- Front door of a robot's upper bay; it slides 296 down to open, passing in front of a lower door.
- Datum: robot centre on the floor, front toward -y; door shut.
- Outline: the front of a 420 x 490 plan with 70 corners, from z 575 to 957, stepping down to 936 at the sides. Side skins begin at y -169.
- Carrier: a driven plate with its front face at y -203; 4.5 holes at x ±156, z 900 and 938. It holds only the door's top.
- Lower door: its outer face is 12 inside the outline, its rear edges at y -176.5. A rubber bumper on each flank stands 6 proud, from y -180.5 to the rear edge, z 320 to 344.
- Tracks at both sides guide the lower end: a 3.6 wide groove centred on y -172.5, reaching inward past x 185.
- Guests may pull at the lower edge; fingers must not get between the doors.
- 2,000 a year.

The carrier grips only the top, so the lower end needs its own hold. A hook at each bottom corner, 3 mm thick and 15 mm high, runs in the track with 0.3 mm of play on each side. It also reaches behind the lower door's edge, 2.5 mm away, so a guest cannot prise the leaf out.

Bosses, hooks and a curved face in one piece mean injection moulding, with a slide behind each hook. PC-ABS stands knocks better than plain ABS. The wall is 3 mm.

Four bosses reach back to y -203 and take M4 inserts, since service will undo these screws.

The lower door passes 9 mm behind the inner face. Four level ribs fill 6 mm of that and leave 3 mm to run in. They stiffen the leaf, and the lowest, at z 578, keeps fingers out as far as it reaches. The other three end at x ±170. If the lowest did too, a gap 9 mm wide and some 55 mm long would be open from below round each corner to the hook, enough for a child's finger. So this rib runs on round both corners to y -182, still 6 mm deep. It bars the slides' way down, so they draw inward, and round the corners it thins toward its inner edge to let them go. That leaves a hole of 8 by 9 mm before the hook, where the lower door's bumpers pass, still enough for a small child's finger. This door cannot close it, so the lower door's designer is asked for a second pair of these bumpers at the top of its flanks, z 565 to 589: they fill the hole while both doors are shut, and leave gaps of about 3 mm at most. Until that door has them, the hole stays open. The model below shows only the upper door, without the lower door or its bumpers. A deeper rib near the top reaches back over the carrier's upper edge and forms the threshold of the open bay.

CAD program (FreeCAD, mm):

```python
"""Upper door."""

from math import atan, cos, pi, radians, sin, tan
import FreeCAD as App
import Part
from FreeCAD import Vector

WIDTH, LENGTH, HEIGHT = 420, 490, 992
CORNER_X, CORNER_Y, CORNER_R = 138, 168, 70
WALL, SEAM, DRAFT = 3, 1, 0.6
LEAN = tan(radians(DRAFT))
SKIN_Y = 169
STEP_Z = 575
DOOR_LAP = 15
DOOR_INSET = 12
HOOK_X, HOOK_Y, DOOR_RIB_Z, DOOR_RIB_X = 185, -SKIN_Y - 2 * SEAM, (578, 680, 780, 870), 170
CORNER_RIB_Y = -182  # 1.5 short of the lower door's bumpers
CAP_Z = 936
BROW_Z = 957
BROW_X = (181, 199)
MID_Z = 612
CARRIER_Y = (-210, -203)
CARRIER_T = 2
CARRIER_Z = ((282, 586), (276, 627))
DOOR_BOSSES = [[(x, z) for x in (-156, 156) for z in heights] for heights in ((300, 510), (286, 324))]
INSERT_HOLE = 5
UP = Vector(0, 0, 1)
LEFT = Vector(1, 0, 0)
BACK = Vector(0, 1, 0)
SIDES = (1, -1)
FAR = 300


def outline(points):
    return Part.Face(Part.makePolygon([*points, points[0]]))


def both_sides(points):
    return [*points, *[(-x, y) for x, y in reversed(points)]]


def plan(inset, z):
    """The robot's plan: four bowed faces and round corners."""
    r = CORNER_R - inset
    a = 2 * atan((LENGTH / 2 - CORNER_R - CORNER_Y) / CORNER_X)
    b = 2 * atan((WIDTH / 2 - CORNER_R - CORNER_X) / CORNER_Y)
    middle = (pi / 2 - a + b) / 2
    nx, ny = CORNER_X + r * sin(a), CORNER_Y + r * cos(a)
    mx, my = CORNER_X + r * cos(middle), CORNER_Y + r * sin(middle)
    fx, fy = CORNER_X + r * cos(b), CORNER_Y + r * sin(b)
    edges = []
    for s in SIDES:
        for points in (
            ((-s * nx, s * ny), (0, s * (LENGTH / 2 - inset)), (s * nx, s * ny)),
            ((s * nx, s * ny), (s * mx, s * my), (s * fx, s * fy)),
            ((s * fx, s * fy), (s * (WIDTH / 2 - inset), 0), (s * fx, -s * fy)),
            ((s * fx, -s * fy), (s * mx, -s * my), (s * nx, -s * ny)),
        ):
            edges.append(Part.Arc(*[Vector(x, y, z) for x, y in points]).toShape())
    return Part.Face(Part.Wire(edges))


def turned(points):
    """A round body about z from (radius, z) points."""
    return outline([Vector(r, 0, z) for r, z in points]).revolve(Vector(0, 0, 0), UP, 360)


def bosses(places, length, within):
    """Cored screw bosses that run from their seats into the wall, for threaded M4 inserts."""
    r, flare = 5, length * LEAN
    core = [(2.2 - flare, -length), (2.2, -8.5), (INSERT_HOLE / 2, -8.5), (INSERT_HOLE / 2, 0)]
    boss = turned([(r, 0), (r + flare, -length), *core])
    return [boss.transformed(place.toMatrix()).common(within) for place in places]


def panel_form(inset, edge_y, low, high):
    """The solid behind a door's outer face, nose to -y."""
    nose = LENGTH / 2 + 1
    fall = (nose - edge_y) * LEAN
    form = plan(inset, low).extrude(UP * (high - low))
    side = [(-edge_y, low), (-edge_y, high), (-nose, high - fall), (-nose, low + fall)]
    return form.common(outline([Vector(-FAR, y, z) for y, z in side]).extrude(LEFT * (2 * FAR)))


def cabin_room(inset):
    return plan(inset, 0).extrude(UP * HEIGHT)


def under_brow(gap):
    """What lies under the front edge of the robot's cap, which steps up across the door."""
    edge = both_sides([(FAR, 0), (FAR, CAP_Z - gap), (BROW_X[1] - gap / 2, CAP_Z - gap), (BROW_X[0] - gap / 2, BROW_Z - gap)])
    room = outline([Vector(x, 10 - SKIN_Y, z) for x, z in edge]).extrude(BACK * -FAR)
    corners = [e for e in room.Edges if e.CenterOfMass.z > BROW_Z - gap - 0.01 and abs(e.CenterOfMass.x) > 1]
    return room.makeFillet(12, corners)


def door_screws():
    return [App.Placement(Vector(x, CARRIER_Y[1], 2 * MID_Z - z), App.Rotation(UP, BACK)) for x, z in DOOR_BOSSES[1]]


def upper_door_form():
    return panel_form(0, -HOOK_Y, STEP_Z, BROW_Z - SEAM / 2).common(under_brow(SEAM / 2))


def door(form):
    leaf = form.cut(cabin_room(WALL))
    return leaf.multiFuse(bosses(door_screws(), 42, cabin_room(WALL - 0.5))).removeSplitter()


def door_rib(z, end_y):
    """A level rib from a door's inner face back to end_y"""
    root = 0.75 + (LENGTH / 2 + end_y) * LEAN
    side = [(end_y, z - 0.75), (end_y, z + 0.75), (-LENGTH / 2, z + root), (-LENGTH / 2, z - root)]
    rib = outline([Vector(-DOOR_RIB_X, y, h) for y, h in side]).extrude(LEFT * (2 * DOOR_RIB_X))
    return rib.common(cabin_room(WALL - 0.5))


def corner_rib(z):
    """Takes a level rib on round the left corner. It thins toward its inner edge, so that core and slide both leave it."""
    inner, outer = CORNER_R - DOOR_INSET, CORNER_R - WALL / 2
    root = 0.75 + (outer - inner) * LEAN
    rib = turned([(inner, -0.75), (outer, -root), (outer, root), (inner, 0.75)])
    rib.translate(Vector(CORNER_X, -CORNER_Y, z))
    return rib.common(Part.makeBox(FAR - DOOR_RIB_X + 1, CORNER_RIB_Y + FAR, HEIGHT, Vector(DOOR_RIB_X - 1, -FAR, 0)))


def hook_room(front_y, back_y):
    """Inside the upper door's bottom left corner, between two depths."""
    room = Part.makeBox(WIDTH / 2 - HOOK_X, back_y - front_y, DOOR_LAP, Vector(HOOK_X, front_y, STEP_Z + 0.1))
    return room.common(cabin_room(WALL))


leaf = door(upper_door_form())
threshold = door_rib(2 * MID_Z - CARRIER_Z[1][0] + 1.5, CARRIER_Y[1] + CARRIER_T)  # the threshold of the open bay

# the lowest rib runs on round both corners, and keeps fingers out from between the doors, but for a hole before each hook
corner = corner_rib(DOOR_RIB_Z[0])
ribs = corner.multiFuse([corner.mirror(Vector(0, 0, 0), LEFT), *[door_rib(z, CARRIER_Y[0]) for z in DOOR_RIB_Z]])
ribs = ribs.cut(cabin_room(DOOR_INSET - WALL)).removeSplitter()

hook = hook_room(HOOK_Y - WALL, HOOK_Y)  # runs in the track and behind the lower door's edge, so that the leaf cannot be prised out

result = leaf.multiFuse([threshold, ribs, hook, hook.mirror(Vector(0, 0, 0), LEFT)]).removeSplitter()
Part.show(result)
```
